The left wall of our UAV's nose needs a flat inner frame. It ties the firewall to the wing bulkhead and gives the payload hatch something to close on.

Lengths run along the wall from the firewall's front face, heights from the thrust line. The firewall is 9 mm thick, with edge notches at 20 to 44 and −44 to −20. The wing bulkhead, 3 mm thick, begins at 237 mm, with notches at 52 to 76 and −90 to −66. A middle bulkhead at 72 to 75 mm pushes a tenon through the frame from −60 to 40. The wall's flat part reaches from −79 to 62 at the firewall and from −103 to 83 at the rear.

The hatch's opening in the skin is 156 × 154 mm, centred at 152 mm, height −9. Camera and batteries, up to 74 × 82 mm, come out there. A 20 mm switch sits at 40 mm, height −30. In a hard landing this frame carries 110 N down at the engine, 330 mm ahead of the wing bulkhead. Make 20 a year.

One plate can be both tie and hatch rim, which saves a piece and a bond line. It is 3 mm birch plywood, laser-cut and varnished.

At each end two necks pass through the bulkheads' notches and finish in heads that overhang 6 mm above and below. They hook behind the faces, so the joint does not depend on glue alone.

The opening is 140 × 130 mm, ample for the camera. It leaves a land of 8 mm at the ends and 12 mm above and below for the hatch, with four holes for M3 tee nuts. What remains is a bar of about 19 mm below, and one above that grows from 14 mm in front to 27 mm behind. The landing's 110 N × 0.33 m is 36 N m; over some 150 mm between the bars that is 240 N in each, a few MPa. Across the opening the upper bar also takes some 63 of the 110 N in bending. It gives most where it is shallow, so the bending changes sign only some 45 mm behind its front end: 63 N × 45 mm is 2.8 N m, and on 3 × 14² / 6 = 98 mm³ that is 29 MPa. With 6 MPa from the 240 N it comes to 35 MPa at that end, the frame's weak spot. Birch plywood bears about 45 MPa in tension along its face grain, but only about 30 across it. So the face grain must run along the bars, and even then little is in hand.

One of two 42 mm holes clears the switch and its terminals; the other saves a little weight.

The part in build123d (millimetres):

```python
"""Left nose frame. It is the payload hatch's rim as well."""

import math
from build123d import *

SIDES = (1, -1)  # left, right
PLY = 3
FIREWALL = 9
GLUE = 0.1
NOSE_Y, FIREWALL_Y, STERN_Y = 156, 211, 1810
HALF_WIDTH = ((NOSE_Y, 50, 0), (470, 90, 10), (730, 90, 20), (STERN_Y, 16, 0))
DECK = ((NOSE_Y, 68, 0), (428, 98, 14), (474, 93, 24), (690, 93, 40), (STERN_Y, 44, 0))
BELLY = ((NOSE_Y, -68, 0), (215, -92, 35), (300, -109, 50), (410, -117, 60), (590, -116, 60), (STERN_Y, 14, 0))
CORNER = 11  # radius of the nose's corners, where the wall's flat part ends
DRAFT = 1.5  # deck and belly lean away from the seam, so that each half leaves its tool
SHELL = 0.9
PAYLOAD_HATCH = (362, -9, 156, 154)
HATCH_LAND = (8, 12)
STOP_SWITCH_AT = (251, -30)
BAY_Y = 286
WING_FORMER_Y = 450
FIREWALL_NECKS, WING_FORMER_NECKS, BAY_TENON_Z, FRAME_HEAD = ((20, 44), (-44, -20)), ((52, 76), (-90, -66)), (-60, 40), (8, 6)
LEAN = math.tan(math.radians(DRAFT))
WALL_SLOPE = (HALF_WIDTH[1][1] - HALF_WIDTH[0][1]) / (HALF_WIDTH[1][0] - NOSE_Y)


def eased(rows, y):
    """The size at y on straight lines whose corners are eased."""
    slope = (rows[1][1] - rows[0][1]) / (rows[1][0] - rows[0][0])
    size = rows[0][1] + slope * (y - rows[0][0])
    for (at, here, ease), (to, there, _) in zip(rows[1:], rows[2:]):
        turn = (there - here) / (to - at) - slope
        slope += turn
        size += turn * (y - at if y > at + ease else max(y - at + ease, 0) ** 2 / (4 * ease))
    return size


def window(u0, u1, v0, v1, radius=0, mode=Mode.SUBTRACT):
    """A rectangle between these edges, cut from (or added to) the open sketch."""
    with Locations(((u0 + u1) / 2, (v0 + v1) / 2)):
        if radius:
            RectangleRounded(abs(u1 - u0), abs(v1 - v0), radius, mode=mode)
        else:
            Rectangle(abs(u1 - u0), abs(v1 - v0), mode=mode)


def holes(places, diameter):
    with Locations(*places):
        Circle(diameter / 2, mode=Mode.SUBTRACT)


def corners(u, v):
    return [(i * u, j * v) for i in SIDES for j in SIDES]


def plate(outline, thickness):
    with BuildPart() as part:
        extrude(outline, thickness, dir=(0, 0, 1))
    return part.part


def half_hull(y, inset=0, side=1):
    """The corners of half the fuselage's section, from the deck's seam round to the belly's."""
    half, top, bottom = eased(HALF_WIDTH, y) - inset, eased(DECK, y) - inset, eased(BELLY, y) + inset
    return [(0, top), (side * half, top - LEAN * half), (side * half, bottom + LEAN * half), (0, bottom)]


def frame_edge(y, upper):
    """A nose frame's top or bottom edge, where the wall's corner begins; behind the bay former the bottom edge stays level, above that corner."""
    return half_hull(y)[1][1] - CORNER if upper else half_hull(min(y, BAY_Y))[2][1] + CORNER


def on_frame(y, depth):
    """How far along the nose's wall from the firewall's face a cross plane lies, at that depth under the skin's outside."""
    return (y - FIREWALL_Y) * math.hypot(1, WALL_SLOPE) - depth * WALL_SLOPE


def nose_frame():
    """Lies inside the nose's wall, and ties firewall, bay former and wing former together."""
    ahead, behind = (lambda y: on_frame(y, SHELL + GLUE + PLY) - GLUE), (lambda y: on_frame(y, SHELL + GLUE) + GLUE)
    front, rear, (head, overhang) = FIREWALL_Y + FIREWALL, WING_FORMER_Y - PLY, FRAME_HEAD
    knee = DECK[1][0] - DECK[1][2]
    edge = [(behind(front), front), (ahead(BAY_Y), BAY_Y), (ahead(knee), knee), (ahead(rear), rear)]
    with BuildSketch() as outline:
        Polygon(*[(u, frame_edge(y, False)) for u, y in edge[:2] + edge[3:]], *[(u, frame_edge(y, True)) for u, y in reversed(edge)], align=None)
        for necks, start, face, way in ((FIREWALL_NECKS, behind(front), ahead(FIREWALL_Y), -1), (WING_FORMER_NECKS, ahead(rear), behind(WING_FORMER_Y), 1)):
            for z0, z1 in necks:
                window(start - way, face + way, z0, z1, mode=Mode.ADD)
                window(face, face + way * head, z0 - overhang, z1 + overhang, 1.5, Mode.ADD)
        window(ahead(BAY_Y - PLY), behind(BAY_Y), *BAY_TENON_Z)
        holes([(on_frame(STOP_SWITCH_AT[0], 0), side * STOP_SWITCH_AT[1]) for side in SIDES], 42)
    return outline.sketch


def hatch_screws(hatch):
    return corners(hatch[2] / 2 - 18, hatch[3] / 2 - HATCH_LAND[1] / 2)


def hatch_opening(hatch):
    """Cuts a rim's opening and the holes for its tee nuts from the open sketch."""
    RectangleRounded(hatch[2] - 2 * HATCH_LAND[0], hatch[3] - 2 * HATCH_LAND[1], 5, mode=Mode.SUBTRACT)
    holes(hatch_screws(hatch), 4.6)


with BuildSketch() as outline:
    add(nose_frame())
    with Locations((on_frame(PAYLOAD_HATCH[0], 0), PAYLOAD_HATCH[1])):
        hatch_opening(PAYLOAD_HATCH)

result = plate(outline.sketch, PLY)
```
